A long shaft inside a robot's forearm has to join a short stub on the finished wrist. The joint is made blind, by pushing the long shaft in from the far end.
- Both ends are 15 mm, each with a 5 × 5 × 12 key that stands 2 mm out. They meet end to end with a 0.5 mm gap.
- 22 mm of the stub is free to take the coupling. The long shaft offers 21.5 mm.
- The coupling stays on the long shaft and slides freely on the stub, so that nothing has to be pressed on once the wrist is shut.
- It travels in on the shaft through a 37 mm hole.
- The long shaft weighs about 3.7 kg and has no bearing of its own. A coupling at each end holds it up.
- 27 Nm at peak, 9 Nm for good, at 3,500 rpm.
- 600 a year.

A keyed sleeve is enough, since both shafts run in line and little but torque has to pass. The sleeve also carries half the long shaft's weight, about 18 N. On 15 × 22 mm of stub that is less than 0.1 MPa at rest. It is turned from C45, reamed and broached.

The key decides the material. At peak it sees 27 / 0.0075 = 3,600 N on a flank of about 7 × 2 mm, or 257 MPa. C45 yields at roughly 300 MPa or more, and the lasting load is only a third of the peak.

The length is 44 mm: 21.5 mm on the long shaft, the gap, and 22 mm on the stub. One 15 mm bore runs through. The long shaft is ground slightly over that size for a press fit and the stub slightly under, so one reamer serves both ends. One keyway runs the full length in a single broaching pass and keeps the keys in line.

The outside is 28 mm. That leaves 4.2 mm over the keyway and passes the 37 mm hole with room to spare.

The part in build123d (millimetres):

```python
"""Wrist coupling."""

import math
from typing import NamedTuple
from build123d import *

LEAD_IN = 0.5


class Turned(NamedTuple):
    """A round piece along z: outside and bore as (diameter, z), both from the low end to the high one."""
    outside: list
    bore: list = ()
    chamfer: float = LEAD_IN

    def corners(self):
        """The half section as (radius, z), with every square outer corner chamfered."""
        bore = self.bore or [(0, self.outside[0][1]), (0, self.outside[-1][1])]
        ring, out = [Vector(d / 2, z) for d, z in (*self.outside, *bore[::-1])], []
        for before, here, after in zip(ring[-1:] + ring, ring, ring[1:] + ring[:1]):
            a, b = here - before, after - here
            c = min(self.chamfer, 0.45 * a.length, 0.45 * b.length)
            square = c > 0.4 and here.X > 0 and a.normalized().cross(b.normalized()).Z > 0.99
            out += [here - a.normalized() * c, here + b.normalized() * c] if square else [here]
        return [(p.X, p.Y) for p in out]

    def section(self):
        return flat(self.corners(), Plane.XZ)


def ring(outer, inner, z0, z1, chamfer=LEAD_IN):
    return Turned([(outer, z0), (outer, z1)], [(inner, z0), (inner, z1)] if inner else (), chamfer)


def flat(points, plane=Plane.XY):
    """A face through corners (u, v); a third number is that corner's radius."""
    corners, ends, edges = [Vector(*p[:2]) for p in points], [], []
    for k, (here, point) in enumerate(zip(corners, points)):
        back, on = (corners[k - 1] - here).normalized(), (corners[(k + 1) % len(corners)] - here).normalized()
        reach = point[2] / math.tan(math.radians(back.get_angle(on)) / 2) if len(point) > 2 else 0
        ends.append((here + back * reach, here + on * reach, -back))
    for (start, end, way), (following, *_) in zip(ends, ends[1:] + ends[:1]):
        edges += [Edge.make_tangent_arc(start, way, end)] if start != end else []
        edges.append(Edge.make_line(end, following))
    face = Face(Wire(edges))
    return plane * (face if face.normal_at().Z > 0 else -face)


def cut(*groups):
    """Takes each group of solids out of the piece that is being built."""
    for group in groups:
        add(list(group), mode=Mode.SUBTRACT)


COUPLING_L = 44
WRIST_COUPLING = ring(28, 15, 0, COUPLING_L)


def keyway_depth(d, width):
    """From the axis to the floor of a hub's keyway (DIN 6885)."""
    return round(d) / 2 + {5: 2.3, 6: 2.8, 10: 3.3}[width]


def keyway(d, width, z0, z1):
    return Solid.make_box(keyway_depth(d, width), width, z1 - z0, Plane((0, -width / 2, z0)))


profile = WRIST_COUPLING
key = 5

with BuildPart() as sleeve:
    revolve(profile.section(), Axis.Z)
    cut([keyway(profile.bore[0][0], key, 0, profile.outside[-1][1])])

result = sleeve.part
```
